The outer filter frame of a pool robot, a plastic moulding with 2 mm walls, needs a panel in its roof that holds back dust of 70 micron. Measure y rearward from midway between the robot's axles and x from the middle plane. The roof has three windows side by side, from y −24 to 116. The outermost edges are at x ±97 in front and narrow to ±70 at the rear. The roof curves from front to rear only, dropping from about z 221 to 211. The frame is moulded round the panel's edges, so the panel lies on the mould's core and must follow it without folds. When it clogs, 0.05 bar presses it outward. It is hosed down daily in chlorinated water. One goes into each of 6,000 robots a year.

Polyester gauze with 60 micron openings catches the dust, stands chlorine and survives contact with the hot plastic at its edges. The roof bends one way only, so a flat piece can lie on it without a fold. That allows plain die-cut panels and no forming.

I cover all three windows with one panel. Three small ones would each have to be placed on the core by hand, and the bars between the windows hold the single panel down just as well.

The outline is a trapezium from y −27 to 119, about 203 mm wide in front and 143 at the rear. It runs at least 2 mm into the frame all round, so the moulding locks its edge. The panel lies flush with the inside of the frame, so dirt has no ledge to collect on when it is rinsed. On the middle window, 0.05 bar is about 37 N, which the bars and the locked edges share.

The part in OpenSCAD (millimetres):

```openscad
// Fine roof mesh.

$fn = 96;

OVERLAY_WALL = 2;
MESH = 0.4;
MESH_PLAN = [[105.4, -46], [71.6, 119]];
ROOF_LINE = [[-100, 150], [140, 150], [140, 208], [40, 219.5], [-100, 223]];  // the line that it follows, as (y, z)
ROOF_BEND = 900;  // radius at the fourth corner of the line
ROOF_EXTENT = [[-27, 200], [119, 200], [119, 230], [-27, 230]];  // and its extent
FINE = OVERLAY_WALL;

// An arc of radius r in place of the corner p, on the way from a to b, turning left.
function bend(a, p, b, r, steps = 32) =
    let (
        u = (p - a) / norm(p - a),
        v = (b - p) / norm(b - p),
        n = [-u.y, u.x],
        turn = acos(u * v),
        centre = p - u * r * tan(turn / 2) + n * r
    )
    [for (k = [0 : steps]) let (t = turn * k / steps) centre + r * (u * sin(t) - n * cos(t))];

// Both sides of an outline that is given for +x.
function whole(half) =
    concat(half, [for (k = [len(half) - 1 : -1 : 0]) [-half[k].x, half[k].y]]);

module roof_line() {
    polygon(concat(
        [ROOF_LINE[0], ROOF_LINE[1], ROOF_LINE[2]],
        bend(ROOF_LINE[2], ROOF_LINE[3], ROOF_LINE[4], ROOF_BEND),
        [ROOF_LINE[4]]
    ));
}

// The panel of the roof: flat gauze, bent one way only.
module bent_mesh(depth) {
    intersection() {
        rotate([90, 0, 90])
            linear_extrude(height = 240, center = true)
                intersection() {
                    difference() {
                        offset(delta = MESH - depth) roof_line();
                        offset(delta = -depth) roof_line();
                    }
                    polygon(ROOF_EXTENT);
                }
        translate([0, 0, 60])
            linear_extrude(height = 170)
                polygon(whole(MESH_PLAN));
    }
}

bent_mesh(FINE);
```
